A serving robot follows a magnetic strip with a sensor that must hang close above the floor, and this part holds it. The sensor is 160 mm wide, 22 deep and 22 high, and weighs 140 g. Its back has two M4 threads 90 mm apart, 11 mm above its underside. Measured from the chassis' underside, which is 100 mm above the floor, the threads should lie 65 mm down, and be adjustable by 2 mm either way. The chassis offers two M4 threads, also 90 mm apart, 20 mm behind the sensor's back. A tag reader, whose top is 60 mm below the chassis, begins 21 mm behind the sensor's back. Nothing near the sensor may disturb its field. The robot is used indoors, and 400 brackets are needed a year.

Steel beside a magnetic sensor would bend the field it reads, so this is aluminium: 3 mm 5052 sheet, which folds without cracking at an inside radius of 3 mm. The load is only 1.4 N, so one plain angle is enough, laser-cut and bent once.

The flange reaches 28 mm back under the chassis, with two 4.5 mm holes. The upright leg is 110 mm wide, which leaves 10 mm outside each screw's centre. It hangs 74 mm, so with the sensor at its middle height it ends 2 mm above the sensor's underside. Its two holes are upright slots, 4.5 x 9 mm, which let the screws move a little over 2 mm up or down from the middle. The height is therefore set with two screws and no shims.

The part in CadQuery (millimetres):

```python
"""Guide bracket. Aluminium, so as not to disturb the sensor; its slots set the sensor's height."""

import cadquery as cq

LEFT, RIGHT = 1, -1
SIDES = (LEFT, RIGHT)
CLEAR = {3: 3.4, 4: 4.5, 5: 5.5, 6: 6.6, 8: 9}
CHASSIS_Z = 100
GUIDE_X, GUIDE_Z, GUIDE_SIZE, GUIDE_SCREW_Y = 84, 24, (22, 160, 22), 45
BRACKET_T = 3
GUIDE_BRACKET = (28, 110, 74)
GUIDE_BRACKET_SCREWS = [(GUIDE_X - 20, side * GUIDE_SCREW_Y) for side in SIDES]


def angle(size, screws):
    """A bracket that hangs under the chassis; the origin is its outer corner, and its flange points to -x."""
    reach, width, drop = size
    bend = 2 * BRACKET_T  # outer radius; the inner one is BRACKET_T
    return (
        cq.Workplane("XZ")
        .moveTo(-reach, 0)
        .lineTo(-bend, 0)
        .tangentArcPoint((0, -bend), relative=False)
        .lineTo(0, -drop)
        .lineTo(-BRACKET_T, -drop)
        .lineTo(-BRACKET_T, -bend)
        .tangentArcPoint((-bend, -BRACKET_T), relative=False)
        .lineTo(-reach, -BRACKET_T)
        .close()
        .extrude(width / 2, both=True)
        .copyWorkplane(cq.Workplane("XY"))
        .pushPoints(screws)
        .hole(CLEAR[4], BRACKET_T)
    )


GUIDE_SCREW_Z, GUIDE_SLOT = GUIDE_Z + GUIDE_SIZE[2] / 2, 9
GUIDE_SLOT_Z = GUIDE_SCREW_Z - CHASSIS_Z
GUIDE_FLANGE_HOLES = [(x - GUIDE_X, y) for x, y in GUIDE_BRACKET_SCREWS]

result = (
    angle(GUIDE_BRACKET, GUIDE_FLANGE_HOLES)
    .copyWorkplane(cq.Workplane("YZ"))
    .pushPoints([(side * GUIDE_SCREW_Y, GUIDE_SLOT_Z) for side in SIDES])
    .slot2D(GUIDE_SLOT, CLEAR[4], 90)
    .cutBlind(-BRACKET_T)
)
```
